Two cameras on top of a robot's column, one looking ahead and one behind, need a cover. Datum: middle of their mast, z = 0 on the column's top, -y to the front.

The mast is 44 mm wide, 12 mm thick and 45 mm high. Both lens axes lie at x = 0, z = 23. The lens barrels are 16 mm across and end at y = ±28; their glass, 8 mm across, lies at y = ±27. The front camera needs a free view of 120°, the rear one 110°.

Two 2.9 mm tapping screws come up through the column's top at x = ±50, y = 0, and stand out 6.5 mm. The column's front edge is at y = -34.5 and its sides at x = ±110.5. Behind, screw heads begin at y = 43.

The cover is white, seen by everyone, and only has to bear handling. 100 a year.

At 100 a year a mould for this small cover would not pay, so I have it sintered in PA12, filled and painted white.

It is 178 mm wide, 64 mm deep and 50 mm high, with 2.5 mm walls. This leaves 1.5 mm past each lens barrel as the cover comes down, and 2.5 mm over the mast. The upper corners have a 36 mm radius and the edges 5 mm, so nothing catches.

Each lens looks through a 23 mm hole. Seen from the middle of the glass, 15 mm would do. Behind, the hole's outer edge is 5 mm away, which would give 2 × atan(7.5 / 5) = 113°. In front a shallow dish sinks the surface by 1 mm: 2 × atan(7.5 / 4) = 124°.

But a wide-angle lens takes in its slanting rays beside the middle of its glass, up to 4 mm out. From there a 15 mm hole would leave only atan(3.5 / 4) = 41° free to that side in front and atan(3.5 / 5) = 35° behind, where 60° and 55° are needed. Rays from the glass's edge need a radius of 4 + 4.2 × tan 60° = 11.3 mm in front, where the hole reaches the dish's slope, and 4 + 5 × tan 55° = 11.1 mm behind. The holes have 11.5 mm. Without the dish the front one would need 4 + 5 × tan 60° = 12.7 mm. Round each barrel an open ring of 3.5 mm is left, through which one can see in at a slant.

Two 8 mm posts hang from the roof over the screws. Their 2.3 mm pilot holes are 9 mm deep, so the tips don't touch bottom. Neither of these screws shows from outside.

The model, in build123d:

```python
"""Column cap."""

from build123d import *

TAPPING_PILOT = 2.3
SHELL_WALL = 2.5
COLUMN_FRONT = -166
COLUMN_CAP, COLUMN_CAP_R, LENS_Z = (178, 64, 50), 36, 23
LENS_DISH = ((92, 36, 0), (76, 20, 1))  # the shallow dish round the front lens: width, height and depth of its rim and its floor
UP = (0, 0, 1)
DOWN = (0, 0, -1)
FRONT = (0, -1, 0)
CUT = Mode.SUBTRACT


def at(x, y, z, out=UP):
    """A place on a face, with z pointing out of it."""
    return Location(Plane((x, y, z), z_dir=out))


def both_sides(points):
    return [(s * x, *rest) for x, *rest in points for s in (1, -1)]


def outline(points, plane=Plane.XY, cut=fillet):
    """A sketch through corners (u, v) or (u, v, radius)."""
    with BuildSketch(plane) as sketch:
        with BuildLine():
            Polyline(*[p[:2] for p in points], close=True)
        make_face()
        for u, v, size in (p for p in points if len(p) == 3):
            cut(sketch.vertices().sort_by_distance((u, v, 0))[0], size)
    return sketch.sketch


def symmetric(points):
    """The corners of a right half, and their mirror images."""
    return [*points, *[(-u, *rest) for u, *rest in reversed(points) if u]]


def half_section(profile):
    """The sketch of a turned piece, from corners (diameter, z) or (diameter, z, chamfer)."""
    return outline([(d / 2, *rest) for d, *rest in profile], Plane.XZ, chamfer)


def rounded(width, height, radius=0, plane=Plane.XY, centre=(0, 0)):
    """The sketch of a rectangle; with the full radius, of a slot."""
    with BuildSketch(plane) as sketch, Locations(centre):
        if 2 * radius == min(width, height):
            SlotOverall(max(width, height), 2 * radius, rotation=90 * (height > width))
        elif radius:
            RectangleRounded(width, height, radius)
        else:
            Rectangle(width, height)
    return sketch.sketch


def discs(points, d, plane=Plane.XY):
    with BuildSketch(plane) as sketch, Locations(*points):
        Circle(d / 2)
    return sketch.sketch


def facing(y):
    """The plane at y with axes x and z; it extrudes toward the front."""
    return Plane.XZ.offset(-y)


def bore(places, profile):
    """Cuts a round hole of steps (diameter, depth) at each place."""
    with BuildPart(mode=Mode.PRIVATE) as tool:
        revolve(half_section(list(dict.fromkeys([(0, -profile[0][1]), *[(d, -z) for d, z in profile], (0, -profile[-1][1])]))), Axis.Z)
    add([place * tool.part.solid() for place in places], mode=CUT)


def drilled(places, d, depth):
    bore(places, [(d, 0), (d, depth)])


CAP_Y = COLUMN_FRONT + COLUMN_CAP[1] / 2 + 1
CAP_SCREWS = both_sides([(50, CAP_Y)])

width, depth, height = COLUMN_CAP
with BuildPart() as room:
    extrude(outline(symmetric([(width / 2 - SHELL_WALL, 0), (width / 2 - SHELL_WALL, height - SHELL_WALL, COLUMN_CAP_R - SHELL_WALL)]), Plane.XZ), depth / 2 - SHELL_WALL, both=True)
    fillet([e for e in room.edges() if abs(e.center().Y) > 1 and e.center().Z > 1], 2.5)
    extrude(discs([(x, 0) for x, _ in CAP_SCREWS], 8), height, mode=CUT)
with BuildPart() as cap:
    extrude(outline(symmetric([(width / 2, 0), (width / 2, height, COLUMN_CAP_R)]), Plane.XZ), depth / 2, both=True)
    fillet([e for e in cap.edges() if abs(e.center().Y) > 1 and e.center().Z > 1], 5)
    add(room.part, mode=CUT)
    loft([rounded(w, h, h / 2, facing(sink - depth / 2), (0, LENS_Z)) for w, h, sink in LENS_DISH], ruled=True, mode=CUT)
    drilled([at(0, -depth / 2, LENS_Z, FRONT)], 23, depth)  # clears the slanting rays from the glass's edge
    drilled([at(x, 0, 0, DOWN) for x, _ in CAP_SCREWS], TAPPING_PILOT, 9)

result = cap.part
```
